- Closes a switchboard's supply cable compartment, where a clear screen covers live copper. Opens at least 90°; earthed through its hinge.
- Datum: lower left corner of its 700 × 800 mm field; x right, y back from the door face, z up.
- The next doors begin at x 704 and z 804.
- The frame's face at y 25 carries 8 mm foam, to be squeezed by a quarter.
- Hinge axis x 11.5, y 7.5: a 5 mm pin rises 3.2 mm from a collar at z 794.1; a 4 mm one, fitted last, points down from z 6.2. The arms reach forward to y 2.3.
- Two quarter-turn locks at x 635, z 65 and 735, with 22 mm bodies flatted to 19.8.
- A 3 mm restraint rope ends in the top edge at x 200, y 11.
- Dusty room, occasional drips. 40 a year.

The door has to seal its field and swing clear of two neighbours. At 40 a year no press tool pays, so it is laser-cut from 1.9 mm steel, folded, welded shut at its four corners and powder coated. A sheet thicker than 2.3 mm would foul the hinge arms. The pivot holes stay free of powder, and so does the top flange's underside round its hole, where the door rests on the collar, to earth the door.

It is a pan of 692 × 792 mm, which leaves 8 mm to each neighbour. That is also enough to lift it over the 3.2 mm upper pin. The four flanges stiffen the face and form the sealing rim. They are 19 mm deep, stop 6 mm from the frame and so squeeze the 8 mm foam by 25%.

The lock holes are 22.5 mm with flats 20.2 mm apart, so a lock can't turn with its key. A 3.5 mm hole in the top flange takes the rope. The face has no other opening, because the door carries no devices.

The part in FreeCAD (millimetres):

```python
"""Incoming cable door."""

import math
import FreeCAD as App
import Part
from FreeCAD import Vector

SHEET = 1.9  # thickness
CORNER_GAP = 0.2  # between the flanges of a pan; the weld that closes it is not drawn
CABLE_ROOM = 800  # height of the door's field
GAP = 8
PAN = 19
PIVOT = 7.5  # from the door's face and edge
PIVOT_X = GAP / 2 + PIVOT
PIN_HOLE = 5.3
DOG_HOLE = 4.3
STAY_HOLE = 3.5
STAY_Y = 11
STAY_X = 200  # from the field's left edge
LOCK_INSET = 65
LOCK_FLATS = 20.2  # of the lock's 22.5 hole
DEVICE_HOLE = 22.5


def flatted(diameter, across, x, z):
    """Circle with two upright flats, which keep a lock from turning in the door."""
    hole = Part.makeCylinder(diameter / 2, SHEET, Vector(x, 0, z), Vector(0, 1, 0))
    return hole.common(Part.makeBox(across, SHEET, 2 * diameter, Vector(x - across / 2, 0, z - diameter)))


def folded(u0, u1, deep, radius):
    """Section of a sheet on y = 0 with a flange folded back at each end."""
    bend = radius + SHEET
    outer, inner = bend - bend * math.sqrt(0.5), bend - radius * math.sqrt(0.5)
    points = [Vector(u, y, 0) for u, y in (
        (u0, deep), (u0, bend), (u0 + bend, 0), (u1 - bend, 0), (u1, bend), (u1, deep),
        (u1 - SHEET, deep), (u1 - SHEET, bend), (u1 - bend, SHEET), (u0 + bend, SHEET), (u0 + SHEET, bend), (u0 + SHEET, deep))]
    middles = {  # of the arcs, by the point they start from
        1: Vector(u0 + outer, outer, 0), 3: Vector(u1 - outer, outer, 0),
        7: Vector(u1 - inner, inner, 0), 9: Vector(u0 + inner, inner, 0)}
    edges = []
    for k, (a, b) in enumerate(zip(points, points[1:] + points[:1])):
        curve = Part.Arc(a, middles[k], b) if k in middles else Part.LineSegment(a, b)
        edges.append(curve.toShape())
    return Part.Face(Part.Wire(edges))


def pan(x0, x1, z0, z1, deep, radius):
    """A sheet on y = 0 with four flanges folded back."""
    bend, end = radius + SHEET, SHEET + CORNER_GAP
    upright = folded(x0, x1, deep, radius).translated(Vector(0, 0, z0 + bend))
    across = folded(z0, z1, deep, radius).rotated(Vector(0, 0, 0), Vector(0, 1, 0), -90).translated(Vector(x0 + bend, 0, 0))
    flanges = [Part.makeBox(SHEET, deep - bend, z1 - z0 - 2 * end, Vector(x, bend, z0 + end)) for x in (x0, x1 - SHEET)]
    flanges += [Part.makeBox(x1 - x0 - 2 * end, deep - bend, SHEET, Vector(x0 + end, bend, z)) for z in (z0, z1 - SHEET)]
    part = upright.extrude(Vector(0, 0, z1 - z0 - 2 * bend))
    part = part.fuse(across.extrude(Vector(x1 - x0 - 2 * bend, 0, 0)))
    return part.multiFuse(flanges).removeSplitter()  # the flanges close up at the corners


wide, high = 700, CABLE_ROOM

part = pan(GAP / 2, wide - GAP / 2, GAP / 2, high - GAP / 2, PAN, SHEET)
holes = [  # drilled after folding
    Part.makeCylinder(PIN_HOLE / 2, high / 2, Vector(PIVOT_X, PIVOT, high / 2)),
    Part.makeCylinder(DOG_HOLE / 2, high / 2, Vector(PIVOT_X, PIVOT, 0)),
    Part.makeCylinder(STAY_HOLE / 2, SHEET, Vector(STAY_X, STAY_Y, high - GAP / 2 - SHEET)),
]
holes += [flatted(DEVICE_HOLE, LOCK_FLATS, wide - LOCK_INSET, z) for z in (LOCK_INSET, high - LOCK_INSET)]
for hole in holes:
    part = part.cut(hole)

result = part.removeSplitter()
Part.show(result)
```
